The wrist of a small robot arm swings between two cheeks of the forearm. A reducer locates it on the right. On the left it needs a steady support that also lets the cables in. That support is yours.

Datum: the swing axis and the outer seat face of the left cheek, with depth counted inward.
- The seat face is the floor of a recess 56 mm across and 4.5 mm deep. The cheek is 5 mm thick there, with a 42 mm bore and four M3 threads on a 49 mm circle, at 45° to the forearm's length.
- The wrist holds a ball bearing, 30 × 37 × 4 mm, from 6.5 to 10.5 mm deep. It must not be loaded endwise.
- A 3 mm gauge pin has to pass into the cheek on the 49 mm circle, on the side toward the tool.
- A cable clip is screwed on outside by an M3 screw, on a 34.5 mm circle, 155° from the forearm's front, turning by way of the tool's side.
- Cables and plugs need an opening of at least 22 mm.

A cable loop moves close over the outer face. The radial load is 1,100 N at most, when the forearm's roll drive gives its peak torque. 1,500 a year.

One hollow turned piece can join cheek and bearing. I choose C45, blackened, and turn pilot and bearing seat in one chucking, so that they run true to each other.

A flange 55 mm across and only 2.5 mm thick keeps the outer face low under the cable loop. Its pilot, 41.97 mm, fills 4.5 mm of the cheek's bore.

The bearing seat is 29.98 mm, so the inner ring slides on with 0.02 mm of play. A 32 mm collar ends 0.3 mm before the ring. The reducer can then locate the wrist, and nothing presses on the bearing endwise.

The bore is 25 mm, which leaves a 2.5 mm wall. With 1,100 N acting 4 mm beyond the pilot, the bending stress is 4,400 / 1,370 = 3 MPa. On so short a lever the shear is greater, 2 × 1,100 / 215 = 10 MPa, but C45 bears many times that, so the cables may have that room. The outer mouth is chamfered by 1.25 mm for them.

Four 3.4 mm holes take the screws and a fifth the gauge pin. The clip's M3 thread is blind and runs on into the pilot, because the flange alone is too thin for its 4 mm.

CAD program (build123d, mm):

```python
"""J5 journal."""

import math
from dataclasses import dataclass, replace
from build123d import *

Z = Vector(0, 0, 1)
FORK_GAP = 2  # from a journal's pilot to the hub; at J2 and J3 also from the fork's cheeks
LEAD_IN = 0.5
BREAK_THROUGH = 0.6  # of a cutter, past a wall
SLIP = 0.03  # comes off pilots and shafts
INNER_RING_PLAY, END_FLOAT = 0.02, 0.3  # g6: the support bearings float, and the reducers locate the links
PITCH = {2: 0.4, 2.5: 0.45, 3: 0.5, 4: 0.7, 5: 0.8, 6: 1, 8: 1.25, 10: 1.5, 12: 1, 15: 1}
CLEARANCE = {2.5: 2.9, 3: 3.4, 4: 4.5, 5: 5.5, 6: 6.6, 10: 11}
ZERO_PINS = {"J2": 4, "J3": 4, "J5": 3}


@dataclass(frozen=True)
class Bolts:
    count: int
    d: float
    circle: float
    first: float = 0
    used: tuple = ()  # the places that hold a screw, if not all do


@dataclass(frozen=True)
class Reducer:
    """Strain-wave unit with a crossed-roller output bearing; the flange lies below z = 0, barrel and output above."""
    size: int
    ratio: int
    flange_d: float
    flange_t: float
    flange_bolts: Bolts
    barrel_d: float
    barrel_l: float
    output_d: float
    face: float
    output_bolts: Bolts
    dowel: tuple  # diameter, length, depth in the link
    shaft_d: float
    bore: float
    shaft: tuple  # from, to
    seat: tuple  # from the shaft's end: to the key, to both ends of the set screw's flat
    grams: tuple  # circular spline, flexspline, wave generator
    wide_race: float = 0  # of an output bearing that is larger than the output
    tail: tuple = (0, 0)  # diameter and length of the case behind the flange
    back_wall: float = 3

    @property
    def race_d(self):
        return self.wide_race or self.output_d

    @property
    def cup_d(self):
        """The size is the flexspline's diameter in tenths of an inch."""
        return round(2.54 * self.size, 1)

    @property
    def back(self):
        return -self.flange_t - self.tail[1]


J2_UNIT = Reducer(25, 80, 107, 10, Bolts(8, 5, 95), 86, 38, 66, 42, Bolts(8, 6, 54, 22.5), (5, 12, 5), 32, 26, (-34, 37), (5, 1.5, 6.5), (950, 250, 350))
J3_UNIT = Reducer(20, 100, 90, 8, Bolts(8, 4, 81), 72, 33, 54, 37, Bolts(8, 5, 42, 22.5), (4, 10, 3.5), 14, 0, (-30, 14), (3, 1.5, 6.5), (650, 180, 180))
J5_UNIT = Reducer(14, 80, 55, 4.5, Bolts(6, 3, 49, 30), 42, 16.5, 34, 19.5, Bolts(12, 3, 28, used=(1, 5, 6, 7, 11)), (3, 6, 2), 6, 0, (-12.3, 10), (1, 2.3, 5.8), (110, 55, 55), 36)
BEARINGS = {"J2": (55, 72, 9), "J3": (45, 58, 7), "J5": (30, 37, 4)}  # 6811, 6809, 6706
LOOP_CLIPS = {"J2": Bolts(1, 3, 87, -10), "J3": Bolts(1, 3, 79, -15), "J5": Bolts(1, 3, 34.5, 155)}  # where a joint's cable loop starts, on the journal
CLIP_THREAD = 4
SHOULDER_FORK = 39
SHOULDER_SEAT, SHOULDER_RIM = 49, 59
CROWN_SCREW = Bolts(1, 3, J2_UNIT.flange_bolts.circle, -67.5)
HUB_HALF = SHOULDER_FORK - FORK_GAP
ARM_FORK = 48.5
ARM_SEAT = 55.5
ARM_RIM = 59.5
JOURNAL_COVER_SCREWS = {"J2": replace(CROWN_SCREW, first=-CROWN_SCREW.first), "J3": Bolts(1, 3, J3_UNIT.flange_bolts.circle, 10)}
ELBOW_HALF = ARM_FORK - FORK_GAP
FOREARM_SEAT = 31.5
WRIST_HALF = 25


def point(frame, *at):
    return (frame * Pos(*at)).position


def polar(radius, angle):
    return radius * math.cos(math.radians(angle)), radius * math.sin(math.radians(angle))


def ring(bolts, z=0, frame=Location()):
    return [point(frame, *polar(bolts.circle / 2, bolts.first + 360 * k / bolts.count), z) for k in bolts.used or range(bolts.count)]


def journal_bolts(unit):
    return replace(unit.flange_bolts, count=4, first=45)


def zero_pin(joint, unit):
    return Bolts(1, ZERO_PINS[joint], unit.flange_bolts.circle, 90)


JOURNALS = {  # reducer opposite, from its seat to the hub, flange thickness, cable bore
    "J2": (J2_UNIT, SHOULDER_SEAT - HUB_HALF, SHOULDER_RIM - SHOULDER_SEAT, 44),
    "J3": (J3_UNIT, ARM_SEAT - ELBOW_HALF, ARM_RIM - ARM_SEAT, 39),
    "J5": (J5_UNIT, FOREARM_SEAT - WRIST_HALF, 2.5, 25),
}


def outline(points, corner=0):
    with BuildSketch(mode=Mode.PRIVATE) as sketch:
        turn = sum(a[0] * b[1] - a[1] * b[0] for a, b in zip(points, [*points[1:], points[0]]))
        Polygon(*(points if turn > 0 else points[::-1]), align=None)
        if corner:
            fillet(sketch.vertices(), corner)
    return sketch.sketch.face()


def turned(profile):
    """A body of revolution about Z through (diameter, z) corners."""
    return Solid.revolve(Plane.XZ * outline([(d / 2, z) for d, z in profile]), 360, Axis.Z)


@dataclass(frozen=True)
class Holes:
    """Like holes; kind is drilled, countersunk, tapped, reamed, spotfaced, milled or bored (a fit)."""
    name: str
    kind: str
    mouths: list
    into: Vector
    d: float
    depth: float
    through: bool = False
    lead: float = LEAD_IN

    @property
    def drill_d(self):
        return {"tapped": self.d - PITCH.get(self.d, 0), "reamed": round(self.d) - 0.2}.get(self.kind, self.d)

    @property
    def drill_depth(self):
        return self.depth + {"tapped": (3 + self.through) * PITCH.get(self.d, 0), "reamed": 1}.get(self.kind, 0)

    def solids(self):
        floor = self.depth + BREAK_THROUGH * (self.through and self.kind == "milled")
        profile = [(0, 0), (self.d, 0), (self.d, floor), (0, floor)]
        if self.kind in ("bored", "countersunk") and self.lead:
            profile[1:2] = [(self.d + 2 * self.lead, 0), (self.d, self.lead)]
        if self.kind == "tapped" and self.through:
            profile[2:] = [(self.d, self.depth + 2 * PITCH[self.d]), (0, self.depth)]
        if self.kind in ("tapped", "reamed"):
            profile[-1:] = [(self.drill_d, profile[-2][1]), (self.drill_d, self.drill_depth), (0, self.drill_depth + 0.18 * self.drill_d)]
        hole = turned(profile)
        return [Plane(mouth, z_dir=self.into) * hole for mouth in self.mouths]


def machine(cuts):
    for cut in cuts:
        add(cut.solids(), mode=Mode.SUBTRACT)


def journal_profile(joint):
    unit, reach, flange_t, bore = JOURNALS[joint]
    (ring_d, _, width), pilot, c = BEARINGS[joint], unit.barrel_d - SLIP, LEAD_IN
    seat, step, collar, mouth = ring_d - INNER_RING_PLAY, reach - FORK_GAP, ring_d + width / 2, flange_t / 2
    return [
        (bore + 2 * mouth, -flange_t), (unit.flange_d - 2 * c, -flange_t), (unit.flange_d, c - flange_t), (unit.flange_d, 0),
        (pilot, 0), (pilot, step - c), (pilot - 2 * c, step), (collar, step), (collar, reach - END_FLOAT), (seat, reach - END_FLOAT),
        (seat, reach + width - c), (seat - 2 * c, reach + width), (bore + 2 * c, reach + width), (bore, reach + width - c), (bore, mouth - flange_t),
    ]


def journal_cuts(joint):
    unit, _, flange_t, _ = JOURNALS[joint]
    cuts = [
        Holes("screw holes", "drilled", ring(journal_bolts(unit), -flange_t), Z, CLEARANCE[unit.flange_bolts.d], flange_t, True),
        Holes("zero pin", "drilled", ring(zero_pin(joint, unit), -flange_t), Z, CLEARANCE[ZERO_PINS[joint]], flange_t, True),
        Holes("clip screw", "tapped", ring(LOOP_CLIPS[joint], -flange_t), Z, 3, CLIP_THREAD, flange_t == CLIP_THREAD),
    ]
    if joint in JOURNAL_COVER_SCREWS:
        cuts.append(Holes("cover screw", "tapped", ring(JOURNAL_COVER_SCREWS[joint], -flange_t), Z, 3, flange_t, True))
    return cuts


profile = journal_profile("J5")
cuts = journal_cuts("J5")

with BuildPart() as piece:
    with BuildSketch(Plane.XZ):
        add(outline([(d / 2, z) for d, z in profile]))
    revolve(axis=Axis.Z)
    machine(cuts)

result = piece.part
```
